- Connects a push rod to the upper eye of an air shock inside an artificial knee.
- Datum: axis of a 12.67 mm steel shaft that runs through fork and eye and carries a roller at each end. The shaft must not turn or shift in the fork. For a set screw it has a flat, 6 mm long and 0.6 mm deep, on the side away from the rod, centred 10.75 mm from the middle.
- Shock eye: 12.7 mm wide, 11 mm radius. The shock's body starts 14 mm from the shaft's axis, and its line swings between about 26 and 63 degrees off the rod's.
- Push rod: 8 mm, threaded M8, coming from above in line with the fork; its length is adjusted there and locked with a nut.
- Guide cones turn on the shaft, 15 mm either side of the middle.
- From 30 mm above the axis the fork enters a slot 18.6 mm wide.
- Push from the rod: 4.1 kN, 5.6 kN in a fast stroke. 150 a year.

The fork passes 5.6 kN from a rod to a shaft in a tight place, so I mill it from 7075-T6. It is 30 mm wide, up to the guide cones, with a 13 mm gap for the eye. That leaves cheeks 8.5 mm thick.

The cheeks end in an 11 mm radius round the shaft, 3 mm short of the shock's body, which can then swing freely. The gap closes 17 mm above the axis with 4 mm corners, clear of the eye.

From 12 mm up the shoulders slope in to a 14 mm neck at 34 mm. At 30 mm the fork is about 17 mm wide and fits the slot. The neck is tapped M8 over 17 mm, and its flat top takes the lock nut. Round the thread about 146 mm² of metal carry 5.6 kN at 38 MPa.

An M4 set screw, up through the middle of one cheek, presses on the shaft's flat and locks it. The outline and slopes are milled from both sides, then the gap and threads from the eye's end.

CAD program (build123d, mm):

```python
"""Fork."""

import math
from build123d import *

LEAD = 0.4  # lead-in of the shaft's bore
LOCK_SCREW = 4
EYE_D = 12.7
LINK_D = 8
FORK_W, FORK_R, FORK_TOP, FORK_NECK = 30, 11, 34, 14
FORK_SHOULDER, FORK_GAP, FORK_THROAT, FORK_ARCH = 12, 13, 17, 4
FORK_SCREW_Y = (FORK_W + FORK_GAP) / 4  # a set screw locks the roller shaft


def turn(spot, angle):
    c, s = math.cos(math.radians(angle)), math.sin(math.radians(angle))
    return spot[0] * c - spot[1] * s, spot[0] * s + spot[1] * c


def step(spot, by, angle=0):
    dx, dz = turn(by, angle)
    return spot[0] + dx, spot[1] + dz


def heading(a, b):
    return math.degrees(math.atan2(b[1] - a[1], b[0] - a[0]))


LEFT, RIGHT = SIDES = (-1, 1)
ON_BASE, UNDER = (Align.CENTER, Align.CENTER, Align.MIN), (Align.CENTER, Align.CENTER, Align.MAX)


def outline(circles):
    """The face inside a string of circles and their tangents."""
    touches = []
    for (*a, ra), (*b, rb) in zip(circles, circles[1:] + circles[:1]):
        outward = heading(a, b) - math.degrees(math.acos((ra - rb) / math.dist(a, b)))
        touches.append((step(a, (ra, 0), outward), step(b, (rb, 0), outward)))
    with BuildSketch() as sketch:
        with BuildLine():
            for k, (start, end) in enumerate(touches):
                Line(start, end)
                TangentArc(end, touches[(k + 1) % len(touches)][0], tangent=Vector(end) - Vector(start))
        make_face()
    return sketch.sketch


def revolved(profile):
    """The solid that a (radius, z) profile sweeps about z."""
    with BuildPart() as part:
        with BuildSketch(Plane.XZ):
            Polygon(*profile, align=None)
        revolve(axis=Axis.Z)
    return part.part


def seat(d, depth, lead=LEAD):
    """A flat-bottomed bore with its lead-in, down from z = 0."""
    return revolved([(0, 0), (0, -depth), (d / 2, -depth), (d / 2, -lead), (d / 2 + lead, 0)])


def at_y(y):
    """A sketch plane across the leg, on which spots are (x, z)."""
    return Plane.XZ.offset(-y)


def facing(spot, y, way=None):
    """A place at y whose z axis points away from the leg's middle, or along way."""
    return Pos(spot[0], y, spot[1]) * Rot(-math.copysign(90, way or y), 0, 0)


def on_both(spots, y):
    return [facing(spot, side * y) for spot in spots for side in SIDES]


def slab(face, y0, y1):
    """A side outline, drawn out from y0 to y1."""
    return extrude(at_y(y0) * face, abs(y1 - y0), dir=(0, math.copysign(1, y1 - y0), 0), mode=Mode.PRIVATE)


FORK_SIDE = [(0, 0, FORK_R), (FORK_NECK / 2 - 2, FORK_TOP - 2, 2), (2 - FORK_NECK / 2, FORK_TOP - 2, 2)]
FORK_FRONT = [(FORK_W / 2, -FORK_R), (FORK_W / 2, FORK_SHOULDER), (FORK_NECK / 2, FORK_TOP), (-FORK_NECK / 2, FORK_TOP), (-FORK_W / 2, FORK_SHOULDER), (-FORK_W / 2, -FORK_R)]

with BuildPart() as fork:
    add(slab(outline(FORK_SIDE), -FORK_W / 2, FORK_W / 2))
    with BuildSketch(Plane.YZ):
        Polygon(*FORK_FRONT, align=None)
        with Locations((0, FORK_THROAT)):
            RectangleRounded(FORK_GAP, FORK_TOP, FORK_ARCH, align=(Align.CENTER, Align.MAX), mode=Mode.SUBTRACT)
    extrude(amount=FORK_W, both=True, mode=Mode.INTERSECT)
    with Locations(*on_both([(0, 0)], FORK_W / 2)):
        add(seat(EYE_D, FORK_W / 2), mode=Mode.SUBTRACT)
    with Locations((0, 0, FORK_THROAT - FORK_ARCH)):
        Cylinder(LINK_D / 2, FORK_TOP, align=ON_BASE, mode=Mode.SUBTRACT)
    with Locations((0, FORK_SCREW_Y, 0)):
        Cylinder(LOCK_SCREW / 2, 2 * FORK_R, align=UNDER, mode=Mode.SUBTRACT)

result = fork.part
```
